When a pool robot is lifted out, its tub must empty through a window in each side wall. While it cleans, the same window has to stay shut, because the pump sucks at the tub.
- Window: 36 mm wide and 14 mm high, in a nearly upright plastic wall.
- Fixing, on the wall's outer face: three pegs, 3 mm across, 14 mm apart, on a level line 5 mm above the window and centred on it. Push-on rings, 8 mm across, clip on to them.
- Suction from inside: up to 6 kPa.
- The weight of the water in the tub must open it, without a spring or a hand.
- Some leakage is allowed when the tub is briefly under pressure.
- Chlorinated water, sun while drying.
- Needed: 40,000 a year.

A sheet of rubber hung outside the wall does both jobs. Suction draws it on to the window, and the water's weight pushes it off. It needs no hinge, since it bends below the pegs.

The flap is 42 x 27 mm. That laps the window by 3 mm at each side and at the bottom, and leaves 5 mm of rubber above the pegs' line.

The sheet must bridge 14 mm at 6 kPa. At 1.5 mm thick, with about 3.6 MPa of stiffness and the upper edge held, it sags 0.9 mm, so it stays on its 3 mm lap. It is still thin enough to bend easily; how fast the tub empties is to be tested.

EPDM stands chlorine and sun. The outline is a plain rectangle with round corners and three holes, cut in one stroke on a steel-rule die.

The part in build123d (millimetres):

```python
"""Drain flap."""

from build123d import *

DRAIN_SIZE = (36, 14)
FLAP_PEG = 14
FLAP_THICK = 1.5
FLAP_HOLE = 3
DRAIN_FLAP = (DRAIN_SIZE[0] + 6, DRAIN_SIZE[1] + 13, 5, FLAP_PEG)


def flap(long, wide, edge, pitch, thick):
    """A rubber flap, clipped on three pegs along the x axis."""
    with BuildPart() as p:
        with BuildSketch():
            with Locations((0, edge - wide / 2)):
                RectangleRounded(long, wide, 3)
            with GridLocations(pitch, 0, 3, 1):
                Circle(FLAP_HOLE / 2, mode=Mode.SUBTRACT)
        extrude(amount=thick)
    return p.part


result = flap(*DRAIN_FLAP, FLAP_THICK)
```
